On the operator's side of a control cabinet, below a sloping console, a removable panel carries the main switch and lets cooling air in.

Datum: cabinet centreline and floor.

- It lies flush in an opening 298 wide, from z = 198 to 883, against a 1.5 mm frame behind it.
- The frame has 6.5 mm holes at y = ±90, z = 213. The lower edge is held there by M5 nuts, put on from inside.
- Two quarter-turn locks with 22 mm bodies sit at y = ±100, z = 810; their cams grip the frame.
- The main switch has a 22 mm body at y = 0, z = 700.
- The switch carries 220 V, so the panel is earthed: a wire from the cabinet's earth terminals ends at a flanged M5 stud, welded on inside at y = -90, z = 540.
- A filter grille, 150 square, is centred at z = 328. It has M4 inserts on a 105 square and an air passage of about 115.
- The switch is turned by hand daily. The panel shows, so no screw heads outside.
- 300 a year.

The frame behind supports the edges, so the panel can be a flat sheet of 1.5 mm DC01, laser cut with all its holes. It measures 294 x 681, which leaves a gap of 2 mm all round for paint and for the cabinet's welding tolerance.

No screw may show. Two 5 mm holes near the lower edge take pressed-in studs, whose nuts go on from inside; the locks hold the upper edge. To take the panel off, someone must first open the cabinet, which keeps passers-by away from the mains.

Locks and main switch share one hole size, 22.3 mm. The switch lies 110 mm below the locks, so the hand's twist is taken close to two fixed points.

Paint lies between panel and frame, so locks and nuts can't be relied on to earth the panel. The earth stud is welded to the bare sheet and capped before painting; it needs no hole. Its wire must be on before the mains is connected.

The air hole is 116 mm across. Four 4.5 mm holes on the 105 mm square let the grille be screwed on from behind.

The model, in build123d:

```python
"""End panel."""

from build123d import *

X = Vector(1, 0, 0)
Z = Vector(0, 0, 1)
CUT = Mode.SUBTRACT
SIDES = (1, -1)
CLEAR = {3: 3.4, 4: 4.5, 5: 5.5, 6: 6.6, 8: 9, 10: 11}
DECK_TOP = 198
CAB_REAR = 5
CAB_HALF = 177
CORNER = 28
KNEE = 883
SHEET = 1.5
END_LOCKS = [(100, 810), (-100, 810)]
END_STUDS = [(y, 213) for y in (-90, 90)]
ISOLATOR_Z = 700
VENT = 116
VENT_HOLES = 105
LOW_VENT_Z = 328
PANEL_HOLE = 22.3


def grid_of(long, wide, z=0):
    return [Vector(i * long / 2, j * wide / 2, z) for i in SIDES for j in SIDES]


def facing(points, way):
    return [Plane(Vector(p), z_dir=way).location for p in points]


def rod(points, diameter, long, way=Z, mode=Mode.ADD):
    with Locations(*facing(points, way)):
        Cylinder(diameter / 2, long, align=(Align.CENTER, Align.CENTER, Align.MIN), mode=mode)


def drill(points, diameter, deep, way=Z):
    """Holes from points on a face that looks along way."""
    rod(points, diameter, deep, -Vector(way), CUT)


def oblong(long, wide, radius=0, plane=Plane.XY, at=((0, 0),)):
    with BuildSketch(plane) as sketch:
        with Locations(*at):
            RectangleRounded(long, wide, radius) if radius else Rectangle(long, wide)
    return sketch.sketch


def across_x(x):
    """The plane at x, with y and z as its axes."""
    return Plane.YZ.offset(x)


def vent_screws(middle, plane):
    return [plane.from_local_coords((middle[0] + p.X, middle[1] + p.Y)) for p in grid_of(VENT_HOLES, VENT_HOLES)]


plane = across_x(CAB_REAR)
with BuildPart() as part:
    extrude(oblong(2 * (CAB_HALF - CORNER - 2), KNEE - DECK_TOP - 4, 2, plane, [(0, (KNEE + DECK_TOP) / 2)]), SHEET)
    drill([(CAB_REAR, y, z) for y, z in END_LOCKS + [(0, ISOLATOR_Z)]], PANEL_HOLE, SHEET, -X)
    drill([(CAB_REAR, y, z) for y, z in END_STUDS], 5, SHEET, -X)
    drill([(CAB_REAR, 0, LOW_VENT_Z)], VENT, SHEET, -X)
    drill(vent_screws((0, LOW_VENT_Z), plane), CLEAR[4], SHEET, -X)

result = part.part
```
